Design the holder for the control board in a robot's turning camera head. Datum: the pan axis and the base's flat top; x points to the head's left side, y to its back.

- Board: 90 × 50 mm, upright, facing +x, centred at y −20 and 42 high. Its four M3 holes lie ±40.5 and ±20.5 from its centre; its back is at x 47.
- Base: two M4 threads, at x 53, y −48 and y 8.
- A greased worm wheel, 39.4 in radius, turns past behind the board, 25 to 39 high. Grease must not reach the board.
- Free room: x up to 61.8 at the base, y from −71 to 28.5 (on the base itself only from −67, where the hood's gasket begins), height up to 79.
- Plugs are pushed on with up to 30 N, as high as 62.
- Dry inside; 200 a year.

The board needs a support and a grease screen, and one sheet behind it does both. I fold an L from 2 mm 5052. The upright is 93 mm wide, 1.5 mm beyond the board all round at the sides and top, and runs unbroken down to the base. Its back lies at x 41, which leaves 1.6 mm to the wheel.

The foot turns away from the wheel and ends at x 60, short of the 61.8 limit, with two 4.5 mm holes for the base's threads. Four 4.2 mm holes take self-clinching M3 standoffs, which hold the board 4 mm off the sheet.

A plug pushed with 30 N, 60 mm above the foot, bends the sheet with 1.8 N m. Over 93 × 2 mm that is about 29 MPa, so it needs no ribs. The top corners are rounded to 3 mm.

CAD program (FreeCAD, mm):

```python
"""Board bracket. Stands on the head base and screens the head board from the pan wheel's grease.
The pan axis is x = y = 0; the base's flat top lies at z = 692."""

from math import cos, radians
import FreeCAD as App
import Part
from FreeCAD import Vector

CLEAR = {3: 3.4, 4: 4.5, 5: 5.5, 6: 6.6, 8: 9}
CLINCH_POST = {3: 4.2, 4: 7.1}  # self-clinching standoffs and their holes
BEND_R = {0.5: 2, 1.5: 1.5, 2: 2, 3: 4, 4: 5, 6: 8}  # inside radius for each sheet thickness
BOARD_EDGE = 4.5
PANEL_T = 2
BASE_Z1 = 692
HEAD_BOARD = (90, 50)
HEAD_BOARD_AT = (43, -20, 734)
BOARD_BRACKET_RIM, BOARD_BRACKET_FOOT, BOARD_BRACKET_SCREWS = 1.5, 19, [(53, -48), (53, 8)]


def square_of(x, y=None):
    return [(a * x, b * (y or x)) for a in (-1, 1) for b in (-1, 1)]


def holes(shape, points, normal, d, depth):
    """Drills from the points on a face, against its normal."""
    return shape.cut([Part.makeCylinder(d / 2, depth, p, -normal) for p in points])


def board_holes(size):
    return square_of(size[0] / 2 - BOARD_EDGE, size[1] / 2 - BOARD_EDGE)


w, h = (size / 2 + BOARD_BRACKET_RIM for size in HEAD_BOARD)
face_x, mid_y, mid_z = HEAD_BOARD_AT
back_x = face_x - PANEL_T
end_x = back_x + BOARD_BRACKET_FOOT
foot_z = BASE_Z1 + PANEL_T
top_z = mid_z + h

# The bent sheet's section, drawn at its low y side
r = BEND_R[PANEL_T]
bend_x, bend_z = face_x + r, foot_z + r


def at(x, z):
    return Vector(x, mid_y - w, z)


def bend(radius):
    """A quarter turn from the upright face to the foot."""
    k = radius * cos(radians(45))
    return Part.Arc(at(bend_x - radius, bend_z), at(bend_x - k, bend_z - k), at(bend_x, bend_z - radius)).toShape()


section = Part.Wire([
    Part.makeLine(at(back_x, top_z), at(back_x, bend_z)),
    bend(r + PANEL_T),
    Part.makeLine(at(bend_x, BASE_Z1), at(end_x, BASE_Z1)),
    Part.makeLine(at(end_x, BASE_Z1), at(end_x, foot_z)),
    Part.makeLine(at(end_x, foot_z), at(bend_x, foot_z)),
    bend(r),
    Part.makeLine(at(face_x, bend_z), at(face_x, top_z)),
    Part.makeLine(at(face_x, top_z), at(back_x, top_z)),
])
bracket = Part.Face(section).extrude(Vector(0, 2 * w, 0))

# Only the four outer corners have edges as short as the sheet is thick
corners = [e for e in bracket.Edges if abs(e.Length - PANEL_T) < 1e-4]
bracket = bracket.makeFillet(3, corners)

posts = [Vector(face_x, mid_y + y, mid_z + z) for y, z in board_holes(HEAD_BOARD)]
bracket = holes(bracket, posts, Vector(1, 0, 0), CLINCH_POST[3], PANEL_T)
screws = [Vector(x, y, foot_z) for x, y in BOARD_BRACKET_SCREWS]
bracket = holes(bracket, screws, Vector(0, 0, 1), CLEAR[4], PANEL_T)

result = bracket
Part.show(result)
```
